Two of the screws that close an electricity meter's case must be hidden, so that nobody can reach them without leaving visible damage. This part stops the deep well above each screw.

- The well is square, 9.4 mm at its mouth in the case's back, with 2.7 mm corner radii. It narrows inwards by 0.6° a side.
- The screw's head starts 31.6 mm below the mouth.
- The case is PC-ABS. The part is fixed after final testing and is never removed whole.
- It must not stand out of the case's back, which faces a mounting plate.
- 100,000 a year, two to a meter.

To be permanent, the plug is solvent-cemented, and that works best between like plastics. So it is PC-ABS V0, as the case is, from a simple two-plate mould.

Its outside follows the well, with the same 0.6° taper, but is 0.05 mm smaller at each side: 9.3 mm square at the face, with 2.65 mm corner radii. The cement fills the 0.05 mm, so there is no gap for a tool and the cement has four full sides to hold.

An exact copy of the well, 9.4 mm square, would need exact mouldings, for so slight a taper is a poor stop. A copy only 0.05 mm too wide jams 0.05 / (2 × tan 0.6°) = 2.4 mm proud of the back, where the mounting plate is, and one as much too narrow can sink as far. At 9.3 mm, a plug 0.05 mm too wide still goes in with 0.05 mm to spare.

The smaller plug needs a stop, or it sinks 0.1 / (2 × tan 0.6°) = 4.8 mm before it wedges. So I ask the designer of the case's base for a ledge in each of these two wells, 0.5 mm wide all round and 4.1 mm below the mouth. The plug rests on it with its face 0.1 mm inside the back. Below the ledge the well is still 7.7 mm wide where the screw's head sits, and the head, less than 6 mm across, passes.

It is 4 mm deep, a small part of the 31.6 mm available, which leaves the screw's head well clear. A solid block would sink at the face as it cooled. I hollow it from the inner end, leaving the face and the sides 1.3 mm thick. Anyone who attacks the plug has to break that thin face, and the pieces show it.

CAD program (build123d, mm):

```python
"""Seal plug, drawn at its place in the case: its face is at y = 38.9, 0.1 inside the well's mouth, centred on x = 55.5, z = 79, and it runs inwards along -Y."""

from build123d import *

WIDTH = 125
DEPTH = 39
WALL = 2
DRAFT = 0.6
HALF = WIDTH / 2
TOP_SCREW = (55.5, 79)
WELL_WALL, PLUG_DEPTH = 1.3, 4  # the screws' wells, and the maker's seal in the upper two
PLUG_PLAY, PLUG_Y = 0.05, DEPTH - 0.1  # the cement's room at each side, and the face of a plug that rests on the well's ledge
CUT = Mode.SUBTRACT


def pad(spots, size, y0, y1, draft=DRAFT, corner=0):
    """Pads or pockets at (x, z) spots that narrow from y0 to y1; size is a diameter, (wide, high) or a list of corners."""
    way = 1 if y1 < y0 else -1
    with BuildPart() as pads:
        with BuildSketch(Plane((0, y0, 0), (way, 0, 0), (0, -way, 0))):
            with Locations([(way * x, z) for x, z in spots]):
                if isinstance(size, list):
                    Polygon(*[(way * x, z) for x, z in size], align=None)
                elif not isinstance(size, tuple):
                    Circle(size / 2)
                elif 2 * corner == size[0]:
                    SlotOverall(size[1], size[0], rotation=90)
                else:
                    RectangleRounded(*size, corner) if corner else Rectangle(*size)
        extrude(amount=abs(y1 - y0), taper=draft)
    return pads.part


def well(spots, wall, y0, y1):
    """The wells of a pair of case screws, less wall all round."""
    size = 2 * (HALF - abs(spots[0][0])) - WALL
    return pad(spots, (size - 2 * wall,) * 2, y0, y1, corner=size / 3 - wall)


with BuildPart() as plug:
    add(well([TOP_SCREW], WELL_WALL + PLUG_PLAY, PLUG_Y, PLUG_Y - PLUG_DEPTH))
    add(well([TOP_SCREW], 2 * WELL_WALL + PLUG_PLAY, PLUG_Y - PLUG_DEPTH, PLUG_Y - WELL_WALL), mode=CUT)

result = plug.part
```
